Fitters pull our plug-in relay out by this part, and want to see from outside whether the relay has operated. It keeps fingers and dust from live contacts at up to 240 V.

Heights are from the underside of the relay's steel base plate, distances from its centre. The plate is 32.3 mm square. At two opposite sides an ear rises from it, its outer face 16.15 mm out at the foot and leaning in by 0.75 degrees. Each has an M2 thread in its middle, 5.8 mm up. The pull of up to 65 N passes through these ears to the pins.

The magnet hangs on the back wall. Its frame has a round seat 15.9 mm out, 27.5 mm up, with an M3 thread in the middle. The frame's back is 18 mm wide and 1.5 mm thick, and ends 15.4 mm out; it is full width from 24 to 38 mm up. It must not turn about that one screw.

The contents reach 48 mm up. Outside, 45 × 62 mm and 63 mm of height are free. Make 100,000 a year.

Seeing the armature and keeping fingers out both ask for a clear, tough box, so I mould it in flame-retardant polycarbonate with a polished cavity and core.

It is 35 mm square at the rim and 51.5 mm high, with 1.2 mm walls. That leaves 0.15 mm round the base plate and about 2 mm above the contents. The walls lean in by 0.75 degrees, so the polished faces release from the mould and lie parallel to the ears. The outer edges are rounded by 3 mm for the hand.

Two 2.4 mm side holes take the M2 screws. At 65 N each screw presses on its hole with 32.5 / (2 × 1.2) = 13.5 MPa, well within what polycarbonate bears. A 3.4 mm hole in the back takes the magnet's screw. Three pin slides form the holes.

Two ribs run 20 mm down the back wall from the top. They stand about 1.45 mm proud, on either side of the frame, with 0.2 to 0.3 mm of play, and stop it turning when its screw is tightened.

The part in build123d (millimetres):

```python
"""Cover."""

from math import radians, tan
from build123d import *

DRAFT = 0.7
SIDES = (-1, 1)
BEAD_H = 1.2
BOSS_Z = 25.5
PLUG_Z = BOSS_Z + BEAD_H
PLUG_T = 2.8
BASE_T = 0.8
BASE_R = 0.4
COLLAR_H = 2
EAR_HOLE = 4.6
BASE_Z = PLUG_Z + PLUG_T + COLLAR_H
COVER_W, COVER_H, COVER_T, COVER_R, COVER_DRAFT = 35, 51.5, 1.2, 3, 0.75
COVER_RIB_X, COVER_RIB_W, COVER_RIB_H = 9.8, 1.5, 20
COVER_SCREW_H = BASE_T + BASE_R + EAR_HOLE + (BASE_T + BASE_R + COVER_T) * tan(radians(COVER_DRAFT))
COIL_Z = 59
FRAME_BACK = 15.4


def level(z):
    return Plane.XY.offset(z)


def cover_form(inset):
    with BuildPart() as form:
        with BuildSketch():
            Rectangle(COVER_W - 2 * inset, COVER_W - 2 * inset)
        extrude(amount=COVER_H - inset, taper=COVER_DRAFT)
        fillet(form.edges().filter_by_position(Axis.Z, 1, COVER_H + 1), COVER_R - inset)
    return form.part


COVER_HOLES = [((s, 0, 0), COVER_SCREW_H, 2.4) for s in SIDES] + [((0, 1, 0), COIL_Z - BASE_Z, 3.4)]

with BuildPart() as cover:
    add(cover_form(0))
    add(cover_form(COVER_T), mode=Mode.SUBTRACT)
    # Two ribs on the back wall keep the frame from turning
    with BuildSketch(level(COVER_H - COVER_T)), Locations([(s * COVER_RIB_X, FRAME_BACK) for s in SIDES]):
        Rectangle(COVER_RIB_W, 2 * COVER_T)
    extrude(amount=-COVER_RIB_H, taper=DRAFT)
    add(cover_form(0), mode=Mode.INTERSECT)
    for way, height, d in COVER_HOLES:
        with BuildSketch(Plane((0, 0, height), z_dir=way)):
            Circle(d / 2)
        extrude(amount=COVER_W, mode=Mode.SUBTRACT)

result = cover.part
```
